Each float of an underwater vehicle needs a tough outer shell, to be filled with at least 5.5 litres of poured rigid polyurethane foam. From the float's middle, two yokes 51 mm thick grip it at ±130.5 mm, with 112 mm bores and a flat 50 mm below the axis that must stop it rolling. A thruster duct of 100 mm passes through the middle, square to that flat. The thruster's collar enters from below, with arms 16 mm wide and 164 mm overall; two M5 screws with 10 mm washers come from above at ±74 mm. A 38 mm lamp, cooled by water flowing round it, has its face 301 mm ahead, and its M5 set screw enters from below at 218 mm, in a threaded bush 10 mm across that goes in the same way. The hull is 120 mm from the axis, and length is limited to 700 mm. Service is sea water at 3 MPa and knocks against quays; 50 a year.

Foam carries the pressure, so the skin only has to be tough. The sea reaches the foam through the skin's openings, so the foam must be of closed cells. Rotational moulding gives a hollow shape in one piece from a cheap mould, which suits 50 a year. PVC bonds to poured polyurethane; polyethylene would not.

The body is 146 mm across and 610 mm long, with elliptical ends and a flat nose for the lamp. The wall is 3 mm. Two waists, 112 mm across and 56.4 mm wide, leave 2.7 mm each side of a yoke. A flat 50 mm below the axis in each waist sets the thruster's angle. The flat is 54 mm wide and leaves a yoke 1.5 mm each side; at 51.6 mm it would leave 0.3 mm, which is closer than a rotational moulding can be trusted to hold. The waist is 1.2 mm wider than the flat at each end, so that its 1 mm root radii stay clear of the flat and the skin isn't thinned there.

The skin is moulded shut, then opened: a 110 mm tunnel gives the duct 5 mm all round, an 18 mm slot passes the collar, and 11 mm holes pass the washers and the bush of the lamp's screw. The nose hole is 41 mm, so water can enter round the lamp. The parting seam, 2 mm wide, is scraped off in the waists and at the nose.

CAD program (CadQuery, mm):

```python
"""Float skin."""

import math
import cadquery as cq

FLOAT_D, FLOAT_MIDDLE, FLOAT_END, FLOAT_NOSE = 146, 208, 100, 302  # half the parallel body, the elliptic end, the nose flat
FLOAT_SKIN = 3
FLOAT_SEAM = (2, 0.3)  # width and height of the ridge that the mould's parting leaves
YOKE_OFFSET = 130.5
WAIST_D = 112
WAIST_FLAT, FLAT_W, FLAT_R = 50, 54, 10  # a flat under each waist lies on one in the lower yoke, and sets the cant
WAIST_W, WAIST_EDGE, WAIST_ROOT = 56.4, 2, 1  # wider than the flat, which stays clear of the root radii
TUNNEL_D = 110
MOUNT_ARM = 16
MOUNT_REACH = 82
MOUNT_SCREW = 74
MOUNT_SINK = 11
LAMP_POCKET, LAMP_RIM = 41, 1.5  # water flows in round the lamp, and out through a passage in the foam to the tunnel
LAMP_SCREW_AT = 84


def float_body(inset=0):
    """The float before its openings are cut, or the room inside a skin of that thickness."""
    r, waist, length = FLOAT_D / 2 - inset, WAIST_D / 2 - inset, FLOAT_END - inset
    edge, root, half = 1.5 if inset else WAIST_EDGE, WAIST_ROOT + inset, WAIST_W / 2 + inset
    nose = inset - FLOAT_NOSE
    nose_angle = math.degrees(math.acos((nose + FLOAT_MIDDLE) / length))

    profile = cq.Workplane("XY").moveTo(FLOAT_MIDDLE + length, 0).ellipseArc(length, r, 0, 90)
    for at in (YOKE_OFFSET, -YOKE_OFFSET):
        profile = (
            profile.lineTo(at + half + edge, r)
            .tangentArcPoint((at + half, r - edge), relative=False)
            .lineTo(at + half, waist + root)
            .tangentArcPoint((at + half - root, waist), relative=False)
            .lineTo(at - half + root, waist)
            .tangentArcPoint((at - half, waist + root), relative=False)
            .lineTo(at - half, r - edge)
            .tangentArcPoint((at - half - edge, r), relative=False)
        )
    body = (
        profile.lineTo(-FLOAT_MIDDLE, r)
        .ellipseArc(length, r, 90, nose_angle)
        .lineTo(nose, 0)
        .close()
        .revolve(360, (0, 0, 0), (1, 0, 0))
    )

    half, top = FLAT_W / 2 + inset, inset - WAIST_FLAT
    flat = cq.Workplane("XY").box(2 * half, 2 * waist, top + waist + 1, centered=(True, True, False))
    if inset:
        flat = flat.edges("|Y and >Z").fillet(inset)
    for at in (-YOKE_OFFSET, YOKE_OFFSET):
        body = body.cut(flat.translate((at, 0, -waist - 1)))
    if not inset:
        body = body.edges("|X").filter(lambda e: abs(e.Center().z + WAIST_FLAT) < 1e-3).fillet(FLAT_R)
    return body


def float_plan(height, proud):
    length, r = FLOAT_END + proud, FLOAT_D / 2 + proud
    return (
        cq.Workplane("XY", origin=(0, 0, height))
        .moveTo(-FLOAT_MIDDLE, -r)
        .lineTo(FLOAT_MIDDLE, -r)
        .ellipseArc(length, r, -90, 90)
        .lineTo(-FLOAT_MIDDLE, r)
        .ellipseArc(length, r, 90, 270)
        .close()
        .val()
    )


def float_outside():
    """The seam is a low ridge, which is scraped off in the waists and at the nose."""
    width, height = FLOAT_SEAM
    plans = [float_plan(-width, -height), float_plan(0, height), float_plan(width, -height)]
    waists = (
        cq.Workplane("XY")
        .pushPoints([(-YOKE_OFFSET, 0), (YOKE_OFFSET, 0)])
        .box(WAIST_W + 3 * WAIST_EDGE, 2 * FLOAT_D, FLOAT_D)
    )
    nose = (
        cq.Workplane("YZ", origin=(WAIST_EDGE - FLOAT_NOSE, 0, 0))
        .rect(2 * FLOAT_D, FLOAT_D)
        .extrude(-FLOAT_END)
    )
    seam = cq.Workplane(obj=cq.Solid.makeLoft(plans, True)).cut(waists).cut(nose)
    return seam.union(float_body())


tunnel = cq.Workplane("XY").circle(TUNNEL_D / 2).extrude(FLOAT_D, both=True)
mount_pocket = cq.Workplane("XY").slot2D(2 * MOUNT_REACH + 2, MOUNT_ARM + 2).extrude(-FLOAT_D)
mount_sinks = (
    cq.Workplane("XY")
    .pushPoints([(-MOUNT_SCREW, 0), (MOUNT_SCREW, 0)])
    .circle(MOUNT_SINK / 2)
    .extrude(FLOAT_D)
)
lamp_pocket = (
    cq.Workplane("YZ", origin=(-FLOAT_NOSE, 0, 0))
    .circle(LAMP_POCKET / 2)
    .extrude(2 * FLOAT_SKIN, both=True)
)
lamp_rim = cq.Workplane(
    obj=cq.Solid.makeCone(
        LAMP_POCKET / 2 + LAMP_RIM,
        LAMP_POCKET / 2,
        LAMP_RIM,
        cq.Vector(-FLOAT_NOSE, 0, 0),
        cq.Vector(1, 0, 0),
    )
)
lamp_sink = (
    cq.Workplane("XY", origin=(LAMP_SCREW_AT - FLOAT_NOSE, 0, 0))
    .circle(MOUNT_SINK / 2)
    .extrude(-FLOAT_D)
)

skin = (
    float_outside()
    .cut(float_body(FLOAT_SKIN))
    .cut(tunnel)
    .cut(mount_pocket)
    .cut(mount_sinks)
    .cut(lamp_pocket)
    .cut(lamp_rim)
    .cut(lamp_sink)
)

result = skin
```
